This lower half of a disposable syringe filter carries a 25 × 0.15 mm membrane at z = 0, seals it outside radius 10.85 mm, and leads filtrate to an ISO 80369-7 male Luer slip (tip 3.925–3.990 mm, 6% taper, ≥7.5 mm long, bore ≤2.9 mm). A polypropylene upper half is welded over it: skirt bore radius 13.10 mm at z = 0.8, widening to 13.14 mm at its end, z = −1.3; groove roof at z = 0.8, open inward to radius 12.55 mm; and a bead that presses the membrane at radius 12.2 mm. A clogged membrane loads it with 5 bar at 60 °C, and burst must exceed 15 bar cold; it meets alcohols and acetonitrile, passes 100 ml/min of water at 1 bar, holds at most 0.08 ml, gives a later moulded rim a grip beneath its edge, and is needed 2,000,000 times a year.

Solvents, welding to polypropylene and the volume point to injection-moulded natural medical PP.

The floor is 2.7 mm thick, with 2.3 mm left under the drains. It yields right through at 1.5 × 30 × (2.3/13.1)² = 1.4 MPa if its rim tilts freely, and later if the rim holds; a burst test must prove 15 bar.

Nine grooves feed four drains, and a cross carries the membrane over the well. The bore is only 1.5 to 1.7 mm, because a 2.9 mm bore alone would hold 0.08 ml.

A 0.1 mm high bead at radius 11.3 mm melts into the membrane's pores. The seat wall's top is pilot and stop; below it, 0.3 mm of interference a side over 1.4 mm melts in the weld.

A 0.6 mm high step under the edge takes the rim's lip. A 12° pad bridges it, so that the gate feeds the full floor. Groove flanks slope for a straight pull.

The part in CadQuery (millimetres):

```python
"""Outlet half."""

from math import radians, tan
import cadquery as cq

DRAFT = 1  # degrees
TAPER = 0.06  # Luer cones, on the diameter (ISO 80369-7)
DISC_D = 25
SEAT_R = (DISC_D + 0.3) / 2
OPEN_R = 21.7 / 2  # 3.7 cm2 inside the seal
SEAL_R, SEAL_W, SEAL_H = 11.3, 0.7, 0.1  # bead on the seat, which a hot ring melts into the pores
SKIRT_R = 13.1
SHEAR, WELD_L = 0.3, 1.4  # interference a side, drawn as moulded, and its length; it melts in the weld
PILOT_L, PILOT_PLAY, PILOT_LEAD = 0.5, 0.05, 0.1  # the wall's top slips into the skirt and centres it
STOP_Z = 0.8
SLOPE_H = 0.2  # slope from the pilot to the weld, where the melt starts
CORNER = 0.2  # radius in the steps of the rim
FLOOR_T = 2.7
LIP_R, LIP_T, STEP_DRAFT = 12.6, 0.6, 5  # step for the ring's lower lip
PAD_ARC = 12  # degrees; a pad bridges the step, so that the gate feeds the floor's full thickness
GROOVES, GROOVE_PITCH = 9, 1
GROOVE_W, GROOVE_DEPTH, GROOVE_ROUND, FLANK = 0.55, 0.2, 0.15, 45
DRAINS, DRAIN_W, DRAIN_DEPTH, DRAIN_FLANK = 4, 0.7, 0.4, 15
WELL_D, CROSS_W, CROSS_H, CROSS_DRAFT = 2, 0.3, 0.8, 2  # a cross carries the membrane over the bore
TIP_D, CONE_L, TIP_ROUND = 3.96, 8.3, 0.25
NECK_D, NECK_L, NECK_FILLET = 5.2, 1.8, 1.5
BORE_D, BORE_DRAFT = 1.5, 0.5  # under the cross; it widens toward the tip
TIP_Z = -(FLOOR_T + NECK_L + CONE_L)


def lean(height, angle=DRAFT):
    return height * tan(radians(angle))


def skirt_r(z):
    """Radius of the skirt's drafted bore at height z."""
    return SKIRT_R + lean(STOP_Z - z)


def corners(wire, *points):
    """The wire's vertices at these (radius, height) points."""
    return [min(wire.Vertices(), key=lambda v: (v.Center() - cq.Vector(r, 0, z)).Length) for r, z in points]


PILOT_Z = STOP_Z - PILOT_L
WELD_TOP = PILOT_Z - SLOPE_H
SKIRT_BOTTOM = WELD_TOP - WELD_L
WELD_R = skirt_r(SKIRT_BOTTOM) + SHEAR
WELD_FOOT = (WELD_R, SKIRT_BOTTOM)
STEP_Z = LIP_T - FLOOR_T
LOWER_STEP = [(LIP_R + lean(LIP_T, STEP_DRAFT), STEP_Z),
              (WELD_R - lean(SKIRT_BOTTOM - STEP_Z, STEP_DRAFT), STEP_Z)]
FLOOR_EDGE = (LIP_R, -FLOOR_T)


def gate_pad():
    """Fills the outlet half's step at +Y."""
    return (
        cq.Workplane("YZ")
        .polyline([FLOOR_EDGE, (WELD_R - lean(FLOOR_T + SKIRT_BOTTOM), -FLOOR_T), WELD_FOOT, (LIP_R, SKIRT_BOTTOM)])
        .close()
        .revolve(PAD_ARC, (0, 0, 0), (0, 1, 0))
        .rotate((0, 0, 0), (0, 0, 1), -PAD_ARC / 2)
    )


def channel(width, depth, flank):
    """Section of a channel with a rounded bottom, open at height 0."""
    top, bottom = width / 2, width / 2 - lean(depth, flank)
    return (
        cq.Sketch()
        .polygon([(-top, 0), (-bottom, -depth), (bottom, -depth), (top, 0), (-top, 0)])
        .vertices("<Y")
        .fillet(GROOVE_ROUND)
    )


tip_r, neck_r, bore_r = TIP_D / 2, NECK_D / 2, BORE_D / 2
shoulder = (tip_r + TAPER * CONE_L / 2, TIP_Z + CONE_L)
tip, neck_foot = (tip_r, TIP_Z), (neck_r + lean(NECK_L), -FLOOR_T)
pilot = [(skirt_r(z) - PILOT_PLAY, z) for z in (PILOT_Z, STOP_Z - PILOT_LEAD)]
pilot.append((skirt_r(STOP_Z) - PILOT_PLAY - PILOT_LEAD, STOP_Z))

# Spout and floor; on top, the well, the seat with its bead, and the wall: weld face, pilot and stop
section = (
    cq.Workplane("XZ")
    .polyline([
        (bore_r + lean(-TIP_Z - CROSS_H, BORE_DRAFT), TIP_Z), tip, shoulder, (neck_r, TIP_Z + CONE_L),
        neck_foot, FLOOR_EDGE, *LOWER_STEP, WELD_FOOT, (skirt_r(WELD_TOP) + SHEAR, WELD_TOP), *pilot,
        (SEAT_R + lean(STOP_Z), STOP_Z), (SEAT_R, 0), (SEAL_R + SEAL_W / 2, 0),
    ])
    .threePointArc((SEAL_R, SEAL_H), (SEAL_R - SEAL_W / 2, 0))
    .lineTo(WELL_D / 2, 0)
    .lineTo(bore_r, -CROSS_H)
    .close()
    .val()
)
section = section.fillet2D(NECK_FILLET, corners(section, neck_foot))
section = section.fillet2D(TIP_ROUND, corners(section, tip))
section = section.fillet2D(CORNER, corners(section, shoulder, *LOWER_STEP))
half = cq.Workplane("XZ").add(section).toPending().revolve(360, (0, 0, 0), (0, 1, 0))
half = half.union(gate_pad())

# Concentric grooves; the ridges between them carry the membrane
grooves = (
    cq.Workplane("XZ")
    .pushPoints([(OPEN_R - GROOVE_W / 2 - k * GROOVE_PITCH, 0) for k in range(GROOVES)])
    .placeSketch(channel(GROOVE_W, GROOVE_DEPTH, FLANK))
    .revolve(360, (0, 0, 0), (0, 1, 0))
)
half = half.cut(grooves)

# Radial drains from the outermost groove to the well, in opposite pairs
drain = (
    cq.Workplane("YZ")
    .placeSketch(channel(DRAIN_W, DRAIN_DEPTH, DRAIN_FLANK))
    .extrude(OPEN_R - GROOVE_W / 2, both=True)
)
for k in range(DRAINS // 2):
    half = half.cut(drain.rotate((0, 0, 0), (0, 0, 1), k * 360 / DRAINS))

# The cross over the well, level with the ridges; each drain ends in one of its windows
cross_foot = CROSS_W / 2 + lean(CROSS_H, CROSS_DRAFT)
bar = (
    cq.Workplane("YZ")
    .polyline([(-cross_foot, -CROSS_H), (cross_foot, -CROSS_H), (CROSS_W / 2, 0), (-CROSS_W / 2, 0)])
    .close()
    .extrude(WELL_D / 2 + CROSS_W, both=True)
)
for k in range(DRAINS // 2):
    half = half.union(bar.rotate((0, 0, 0), (0, 0, 1), (k + 0.5) * 360 / DRAINS))

result = half
```
